A small classroom robot rolls on two rubber-tyred wheels, each carried only by its gearmotor's shaft. This part joins tyre and shaft. Distances count outward from the gearbox's front face, along the axle.

- Shaft: 3 mm diameter, 2.5 mm over its flat, ending at 10 mm. The flat starts at 1.2 mm.
- A fixed bush, 4 mm in diameter, surrounds the shaft up to 0.7 mm. Don't touch it.
- Tyre: 6.5 mm wide, its middle at 7.65 mm. Its inside is 27.8 mm across, to be stretched by 2 to 3%, with a central groove 0.5 mm deep and 2.4 mm wide.
- Loads: 11 N upward at the tyre when a child presses on the robot, and 55 mN m if the wheel is held while driven.
- It goes on with one push, always to the same depth, and must grip shafts of slightly varying size.
- The outer face is in full view.
- 40,000 a year.

The flat must carry the torque, and the fit must forgive the shaft's scatter. At 40,000 a year I mould the hub in ABS.

In its outer part the bore has 0.06 to 0.1 mm of play, and three ribs there are flattened by 0.1 mm as the shaft enters. A ramp leads onto them. The shaft's end stops on a 0.9 mm floor, which sets the depth. A 6 mm boss reaches 2.9 mm inward, making the bore 8.5 mm long, and still clears the bush by 0.8 mm.

The rim is 28.5 mm across, stretching the tyre by 2.5%. A ridge 0.5 mm high fills its groove and is a natural place to part the mould.

Three windows leave three spokes and save plastic. Where each spoke widens into the rim, a 4 mm pocket from behind leaves a 1.6 mm face, so the visible side doesn't sink. The windows have 1° of draft.

The model, in CadQuery:

```python
"""Wheel hub. The inner face lies on z = 0. It is pressed on until the shaft's end meets the floor of the bore; the boss then clears the gearbox's bush by 0.8."""

from math import cos, radians, sin, sqrt, tan
import cadquery as cq

DRAFT, ROOT_R = 0.5, 0.4  # of moulded walls and their inside corners
WHEEL_W = 6.5
RIM_D = 28.5
RIDGE_H, RIDGE_W = 0.5, 2.4  # keeps the tyre on its rim
WINDOW_COUNT, WINDOW_IN, WINDOW_OUT, WINDOW_ANGLE = 3, 4.5, 11.3, 90
WINDOW_OUT_R, WINDOW_IN_R = 2.4, 1.4
SPOKE_POCKET_D, SPOKE_POCKET_AT, HUB_FACE_T = 4, 10.8, 1.6  # cored from behind
HUB_BOSS_D, HUB_BOSS_H, HUB_BORE, HUB_FLAT, LEAD_IN = 6, 2.9, 3.1, 2.56, 0.3
HUB_FLOOR, HUB_EYE_D = 0.9, 1.6  # the shaft's end stops on the floor round the eye, which bears about 130 N against a press of 60
CRUSH, CRUSH_R, CRUSH_FROM, CRUSH_RAMP, CRUSH_ANGLES = 0.1, 0.3, 1.6, 12, (90, 210, 330)  # ramped ribs in the bore, which the shaft flattens by that much
SHAFT_D = 3
SHAFT_FLAT = 2.5


def lean(height):
    """How far a drafted wall leans over that height."""
    return height * tan(radians(DRAFT))


def at_height(z):
    return cq.Workplane("XY", origin=(0, 0, z))


def polar(r, angle):
    return (r * cos(radians(angle)), r * sin(radians(angle)))


def d_section(z, d, over_flat):
    y = over_flat - d / 2
    x = sqrt((d / 2) ** 2 - y**2)
    return at_height(z).moveTo(-x, y).threePointArc((0, -d / 2), (x, y)).close()


def hub_bore():
    """For the N20's 3 mm D-shaft: the flat drives, and three crush ribs grip."""
    depth = HUB_BOSS_H + WHEEL_W - HUB_FLOOR
    faces = (SHAFT_FLAT - SHAFT_D / 2, SHAFT_D / 2, SHAFT_D / 2)
    centres = [polar(face - CRUSH + CRUSH_R, angle) for angle, face in zip(CRUSH_ANGLES, faces)]
    ribs = at_height(-HUB_BOSS_H).pushPoints(centres).circle(CRUSH_R).extrude(depth)
    return d_section(-HUB_BOSS_H, HUB_BORE, HUB_FLAT).extrude(depth).cut(ribs)


def hub_window():
    half = WINDOW_ANGLE / 2
    inner_0, inner_1 = polar(WINDOW_IN, -half), polar(WINDOW_IN, half)
    outer_0, outer_1 = polar(WINDOW_OUT, -half), polar(WINDOW_OUT, half)
    return (
        cq.Sketch()
        .segment(inner_0, outer_0)
        .arc(outer_0, (WINDOW_OUT, 0.0), outer_1)
        .segment(outer_1, inner_1)
        .arc(inner_1, (WINDOW_IN, 0.0), inner_0)
        .assemble()
        .vertices(">X")
        .fillet(WINDOW_OUT_R)
        .reset()
        .vertices("<X")
        .fillet(WINDOW_IN_R)
        .reset()
    )


rim, a, b = RIM_D / 2, (WHEEL_W - RIDGE_W) / 2, (WHEEL_W + RIDGE_W) / 2
hub = (
    cq.Workplane("XZ")
    .moveTo(0, -HUB_BOSS_H)
    .lineTo(HUB_BOSS_D / 2, -HUB_BOSS_H)
    .lineTo(HUB_BOSS_D / 2, -2 * ROOT_R)
    .tangentArcPoint((2 * ROOT_R, 2 * ROOT_R))
    .lineTo(rim - LEAD_IN, 0)
    .lineTo(rim, LEAD_IN)
    .lineTo(rim, a)
    .lineTo(rim + RIDGE_H, a + LEAD_IN)
    .lineTo(rim + RIDGE_H, b - LEAD_IN)
    .lineTo(rim, b)
    .lineTo(rim, WHEEL_W - LEAD_IN)
    .lineTo(rim - LEAD_IN, WHEEL_W)
    .lineTo(0, WHEEL_W)
    .close()
    .revolve(360, (0, 0, 0), (0, 1, 0))
)

window = at_height(WHEEL_W).placeSketch(hub_window()).extrude(-WHEEL_W, taper=2 * DRAFT)
for k in range(WINDOW_COUNT):
    hub = hub.cut(window.rotate((0, 0, 0), (0, 0, 1), k * 360 / WINDOW_COUNT))
face = hub.faces(">Z").val()
hub = hub.newObject([edge for wire in face.innerWires() for edge in wire.Edges()]).fillet(0.4)

pockets = (
    cq.Workplane("XY")
    .polarArray(SPOKE_POCKET_AT, 180 / WINDOW_COUNT, 360, WINDOW_COUNT)
    .circle(SPOKE_POCKET_D / 2)
    .extrude(WHEEL_W - HUB_FACE_T, taper=2 * DRAFT)
)
hub = hub.cut(pockets)

hub = hub.cut(hub_bore())
hub = hub.cut(d_section(CRUSH_FROM, HUB_BORE, HUB_FLAT).extrude(1, taper=CRUSH_RAMP))
hub = (
    hub.faces(">Z")
    .workplane(origin=(0, 0, WHEEL_W))
    .cskHole(HUB_EYE_D, HUB_EYE_D + 2 * LEAD_IN, 90, depth=HUB_FLOOR)
)
mouth = 2 * lean(HUB_BOSS_H + CRUSH_FROM)
hub = hub.cut(
    d_section(-HUB_BOSS_H, HUB_BORE + mouth, HUB_FLAT + mouth).extrude(HUB_BOSS_H + CRUSH_FROM, taper=DRAFT)
)
hub = hub.newObject(hub.faces("<Z").val().innerWires()[0].Edges()).chamfer(LEAD_IN)

result = hub
```
